A small controller for a drone's camera mount lies open on a plate under the aircraft's nose and needs protection. Datum: the plate's upper face, midway between two M3 nuts that stand 43 mm apart across the aircraft.

- Controller: 28 wide, 17 deep, 15 high, taped down from 15 mm ahead of the datum to 2 mm behind it.
- Its leads leave from the rear face, up to 9 mm above the plate, and go down through a window that starts 14 mm behind the datum. They are plugged in before the cover goes on.
- Two posts stand 34 mm to each side, 6 mm behind the datum.
- Two more windows, 12 x 27, go through the plate in front. Their middles lie 20 mm to each side and 16.6 mm ahead of the datum, and their long sides run outward and back, at 30° to the line of the nuts.
- The aircraft's chin is 24 mm above the plate.
- Showers, dust and stones from ahead; vibration.
- The cover comes off for service with one key.
- Quantity: 200 a year.

Because the leads are already in place, a box with a floor won't do. This is a hood that drops over the controller from above, open below and with a mouth at the back, 26 wide and 12 high, over the leads. Front, sides and top are closed to spray from ahead. Below, the hood's front corners stand over the plate's two front windows, which when bare would leave an opening of about 6 x 4 mm inside each corner, where spray and dust could rise to the controller. The hood can't close it with a floor, as the controller's own front corners reach over the windows. So each of these windows is covered with a self-adhesive polyester film, 18 x 33 and 0.1 thick, which laps 3 mm onto the plate all round and is stuck on before the controller is taped down. The films end short of the ears, which still lie on the plate itself. They are separate pieces, two to each hood.

It is 35 wide, 30 deep and 20 high, with 2 mm walls. That leaves 3 mm above the controller, 8 mm behind it for the leads to bend, and 4 mm below the chin. The upper edges are sloped by 4 mm outside and 3 inside, which keeps the wall at about 2 mm there.

Two ears, 2.5 mm thick, take M3 screws from above, where a key reaches them on the bench. They end 25.5 mm from the middle, clear of the posts. Nothing here is loaded, and at 200 a year a mould would not pay, so it is printed in PA12 and painted.

The part in build123d (millimetres):

```python
"""Control box. A hood that drops over the controller once its leads are in, and is screwed down from above.

The origin lies on the plate's upper face, 18 mm behind the brief's datum; -y is ahead.
Two films on the plate, which are pieces of their own, close the windows under the front corners.
"""

from build123d import *

CLEAR = {2: 2.4, 2.5: 2.9, 3: 3.4, 4: 4.5}
WALL = 2
CONTROL_BOX, CONTROL_Y, CONTROL_SCREWS = (35, 30, 20), -21, [(-21.5, -18), (21.5, -18)]
CONTROL_EAR, CONTROL_MOUTH = (8, 2.5), (26, 12)
DOWN = (Align.CENTER, Align.CENTER, Align.MAX)


def both_sides(half):
    """A closed outline from its +x half."""
    return [*half, *[(-p[0], *p[1:]) for p in reversed(half)]]


def outline(points, plane=Plane.XY, radius=0, inset=0):
    """A polygon, drawn in by inset. A third number at a point is that corner's radius."""
    with BuildSketch(plane) as sketch:
        Polygon(*[p[:2] for p in points], align=None)
        if inset:
            offset(amount=-inset, kind=Kind.INTERSECTION)
        if radius:
            fillet(sketch.vertices(), radius)
        for p in points:
            if len(p) > 2:
                fillet(sketch.vertices().sort_by_distance((*p[:2], 0))[0], p[2])
    return sketch.sketch


def panel(plane, width, height, radius, spots=((0, 0),)):
    """Rounded rectangles on a plane."""
    with BuildSketch(plane) as sketch:
        with Locations(*spots):
            RectangleRounded(width, height, radius)
    return sketch.sketch


def slots(plane, spots, length, width, turn=0):
    with BuildSketch(plane) as sketch:
        with Locations(*spots):
            SlotOverall(length, width, rotation=turn)
    return sketch.sketch


def level(z):
    return Plane.XY.offset(z)


def front(y):
    """A face that looks toward -y; its places are (x, z)."""
    return Plane.XZ.offset(-y)


def back(y):
    """A face that looks toward +y; its places are (x, -z)."""
    return Plane((0, y, 0), (1, 0, 0), (0, 1, 0))


def holes(face, spots, diameter, depth):
    with Locations(face), Locations(*spots):
        Cylinder(diameter / 2, depth, align=DOWN, mode=Mode.SUBTRACT)


def block(x, y, z, mode=Mode.ADD):
    """A box between two values on each axis."""
    with Locations((min(x), min(y), min(z))):
        Box(abs(x[1] - x[0]), abs(y[1] - y[0]), abs(z[1] - z[0]), align=Align.MIN, mode=mode)


width, depth, height = CONTROL_BOX
face = CONTROL_Y - depth / 2
with BuildPart() as box:
    section = both_sides([(width / 2, 0), (width / 2, height - 4), (width / 2 - 4, height)])
    extrude(outline(section, front(face)), -depth)
    chamfer(box.faces().sort_by(Axis.Y)[0].edges().sort_by(Axis.Z)[1:], 1.2)
    block((-0.6, 0.6), (face - 0.8, face + 1), (0, height - 2))
    x, y = CONTROL_SCREWS[1]
    extrude(slots(Plane.XY, [(0, y)], 2 * x + CONTROL_EAR[0], CONTROL_EAR[0]), CONTROL_EAR[1])
    holes(level(CONTROL_EAR[1]), CONTROL_SCREWS, CLEAR[3], CONTROL_EAR[1])
    extrude(outline(both_sides([(width / 2 - WALL, 0), (width / 2 - WALL, height - 5), (width / 2 - 5, height - WALL)]), front(face + WALL)), 2 * WALL - depth, mode=Mode.SUBTRACT)
    extrude(panel(back(face + depth), CONTROL_MOUTH[0], 2 * CONTROL_MOUTH[1], 3), -WALL, mode=Mode.SUBTRACT)  # cable mouth

result = box.part
```
